In the cockpit of a toy car a faceted, lit ball sits on the cabin floor. This part stands behind it as a bright reflector, seen through a clear canopy from the front and above.

Measured from the ball's centre on the floor, with y to the rear and z up:

- The ball has a radius of 17 mm and is 11 mm high. It must stay visible from the front.
- The floor is 1.5 mm thick, with three 2 mm through holes at a radius of 18.8 mm, at 10, 90 and 170 degrees from the x axis (90 is straight back).
- The canopy leaves a radius of 22.5 mm up to a height of 18 mm.
- It carries no load but its own in a drop, and must not rattle.
- 200,000 a year.

Only looks and a firm seat count here, so ABS moulded in a gold colour does the job.

The part is an arc around the ball, open at the front from 7 mm ahead of the centre. Its top edge slopes from 8.5 mm at the front ends to 17 mm at the back, which keeps the ball in view and puts the most reflector behind it. Seventeen upright flutes on the inner face break up the light.

The wall thins from about 1.7 mm at the foot to 1.1 mm at the top, so it leaves the tool in a straight pull. Its largest radius is 21.9 mm, inside the canopy's limit.

A 1.2 mm foot reaches in to a radius of 17.2 mm, just clear of the ball. Under it three 1.9 mm pegs with tapered tips drop into the floor's holes. They set the position while glue holds the part.

The part in build123d (millimetres):

```python
"""Surround. The fluted reflector behind the light ball; its foot lies on z = 0."""

import math
from build123d import *

WALL = 1.5
FINE_DRAFT = 0.6
CABIN_Y = 65.5
CABIN_Z = 74
DECK_Z = CABIN_Z + WALL
SURROUND_R, SURROUND_TOP, FLUTES, SURROUND_PEGS = 20.2, (84, 93), 17, (10, 90, 170)
CUT = Mode.SUBTRACT


def slope(degrees):
    return math.tan(math.radians(degrees))


def polar(r, degrees, about=(0, 0)):
    return about[0] + r * math.cos(math.radians(degrees)), about[1] + r * math.sin(math.radians(degrees))


def outline(points, r=0, smooth=False):
    """A sketch through points, with corners of radius r, or as one closed curve."""
    if sum(a[0] * b[1] - b[0] * a[1] for a, b in zip(points, [*points[1:], points[0]])) < 0:
        points = points[::-1]
    with BuildSketch() as sketch:
        with BuildLine():
            Spline(*points, periodic=True) if smooth else Polyline(*points, close=True)
        make_face()
        if r:
            fillet(sketch.vertices(), r)
    return sketch.face()


def post(at, d, root, tip, draft=FINE_DRAFT):
    """A round boss or core pin along z, d across at its tip."""
    place, high = Plane((at[0], at[1], root), z_dir=(0, 0, math.copysign(1, tip - root))), abs(tip - root)
    return Solid.make_cone(d / 2 + high * slope(draft), d / 2, high, place) if draft else Solid.make_cylinder(d / 2, high, place)


def turned(profile, at=(0, 0)):
    """A profile of (radius, z) revolved about z."""
    return Solid.revolve(Plane.XZ * outline(profile), 360, Axis.Z).translate((at[0], at[1], 0))


def side_view(points, half=60):
    """A profile of (y, z) extruded right across the car."""
    return Solid.extrude(Plane.YZ.offset(-half) * outline(points), (2 * half, 0, 0))


def surround_pegs():
    return [polar(SURROUND_R - 1.4, angle, (0, CABIN_Y)) for angle in SURROUND_PEGS]


low, high = (z - DECK_Z for z in SURROUND_TOP)
with BuildPart() as surround:
    add(turned([(SURROUND_R - 3, 0), (SURROUND_R + 1.7, 0), (SURROUND_R + 1.4, high), (SURROUND_R + 0.3, high), (SURROUND_R, 1.2), (SURROUND_R - 3, 1.2)]))
    add([post(polar(SURROUND_R + 0.3, 180 * k / (FLUTES - 1)), 1.9, 0, high) for k in range(FLUTES)])
    add(side_view([(-30, -1), (-7, -1), (-7 + low * slope(5), low), (SURROUND_R - 6, high - 0.5), (30, high - 0.5), (30, high + 1), (-30, high + 1)]), mode=CUT)
    add([turned([(0, 0), (0.95, 0), (0.95, -WALL), (0.7, -WALL - 0.5), (0, -WALL - 0.5)], (x, y - CABIN_Y)) for x, y in surround_pegs()])  # pegs

result = surround.part
```
